Behind the pivot of a pair of parallel-jaw pliers, a cross pin in the handle guides the tail of a jaw. The handle is a finished, hardened channel, 8.2 mm wide inside and 11.2 mm outside, with 3.5 mm holes in line through both walls. The jaw's tail is 8 mm thick, with a slot 3.55 mm wide that slides 6.8 mm along the pin at each squeeze. When somebody leans on the tool, the tail presses on the pin with 1,200 N. The pin must stay in for the life of the tool, and fingers pass over its ends. Each tool has two, so 40,000 a year.

The pin has to be closed in a handle that is already hard, so it is the pin that must form. I cold head it from bolt steel 23MnB4, plate it, leave it soft and spin the second head in place. Spinning, with a spacer in the channel, keeps the shank from swelling, which would jam the slot.

The shank is 3.45 mm: 0.05 mm of clearance in the walls and 0.1 mm in the slot. Both heads are domes 4.5 mm across and 1.8 mm high, smooth to the finger and less than twice the wire's diameter, so they form easily. The price of soft steel is strength. With 600 N at each wall, 2.85 mm outside the centre of each half of the jaw's load, bending is 1,700 / 4.03 = 420 MPa. That is close to yield, so it needs a proof test.

The part in CadQuery (millimetres):

```python
"""Guide pin."""

import cadquery as cq

PLAY, FIT = 0.1, 0.05  # the jaw's play beside each wall of the handle; the pin's clearance in the walls' holes
JAW_W = 8
SHEET = 1.5
CHEEK = JAW_W / 2 + PLAY + SHEET  # the handle's middle plane to the outside of a wall; the gap is set on a spacer at riveting
PIN_HOLE = 3.5
PIN_D = PIN_HOLE - FIT
PIN_HEAD = (4.5, 0.5, 1.8)


def dome(diameter, rim, height):
    """A round head that stands on z = 0."""
    rise = height - rim
    radius = ((diameter / 2) ** 2 + rise**2) / (2 * rise)
    return (
        cq.Workplane("XZ")
        .moveTo(0, 0)
        .lineTo(0, height)
        .radiusArc((diameter / 2, rim), radius)
        .lineTo(diameter / 2, 0)
        .close()
        .revolve(360, (0, 0), (0, 1))
    )


pin = (
    dome(*PIN_HEAD)
    .union(cq.Workplane("XY").circle(PIN_D / 2).extrude(-CHEEK))
    .mirror("XY", (0, 0, -CHEEK), union=True)
)

result = pin
```
